- The lifting gear of a floor scrubber needs one pivot pin for seven joints.
- Datum: the joint's middle plane.
- Outer cheeks: inner faces at ±29 mm, outer faces at ±33, each with a bronze bush of 10.04 mm bore.
- Five joints also have two fixed lugs between the cheeks, from ±22 to ±27 mm, with 10.2 mm holes.
- At the two actuator joints, a rod eye with a slot 10.06 mm wide pulls at the middle with up to 750 N.
- Slow rocking, up to 20° each way, in water and detergent.
- A fitter must be able to take it out on site with simple hand tools.
- 14,000 a year.

The worst joints are the two with no lugs, where the rod pulls midway between the cheeks. Taken as a point load, that gives 375 N × 31 mm = 11.6 N m. A 10 mm pin sees 118 MPa; an 8 mm pin would see 231 MPa, above the yield strength of soft stainless.

At 14,000 a year the pin is cold-headed from 304 wire, and its groove is rolled. Little is cut away, and the wet does it no harm.

The head is 14 mm across and 2.5 mm thick, and stops the pin on one side. On the other, an 8 mm groove takes a standard 1 mm E-clip, which comes off with pliers. Head and groove are 66.4 mm apart over cheeks of 66 mm, so the joint has 0.4 mm of end play and never binds. The 9.98 mm shank turns freely in the bushes, and its tip is chamfered to find the holes.

CAD program (build123d, mm):

```python
"""Link pin."""

from build123d import *

SKIRT_PIN = 10
KNUCKLE_T, KNUCKLES = 3, (66, 73, 135.5, 142.5)  # only for the skirt pin, another pin of the machine: the thickness of the ribs that turn on it, and the heights of their undersides
HINGE_PIN = 8
LUG_T = 5
CHEEK_Y = 29
CHEEK_T = 4
PIN_D = 10
HANGER_Y = 10.5


def pin_section(d, grip, groove, clip):
    """A headed pin with a groove for an E-clip; its head bears at z = 0 and its shank points to -z."""
    r, end = d / 2 - 0.01, -grip - clip - 3
    return [(0, 2.5), (d / 2 + 1.5, 2.5), (d / 2 + 2, 2), (d / 2 + 2, 0), (r, 0), (r, -grip), (groove / 2, -grip), (groove / 2, -grip - clip - 0.05), (r, -grip - clip - 0.05), (r, end + 0.6), (r - 0.6, end), (0, end)]


LINK_GRIP, HANGER_GRIP, HINGE_GRIP = 2 * (CHEEK_Y + CHEEK_T) + 0.4, 2 * (HANGER_Y + LUG_T) + 0.4, 142
SKIRT_GRIP = KNUCKLES[-1] + KNUCKLE_T - KNUCKLES[0] + 0.4
PINS = {"link": (PIN_D, LINK_GRIP, 8, 1), "hanger": (PIN_D, HANGER_GRIP, 8, 1), "hinge": (HINGE_PIN, HINGE_GRIP, 7, 0.9), "skirt": (SKIRT_PIN, SKIRT_GRIP, 8, 1)}
section = pin_section(*PINS["link"])

with BuildPart() as piece:
    with BuildSketch(Plane.XZ):
        Polygon(*section, align=None)
    revolve(axis=Axis.Z)

result = piece.part
```
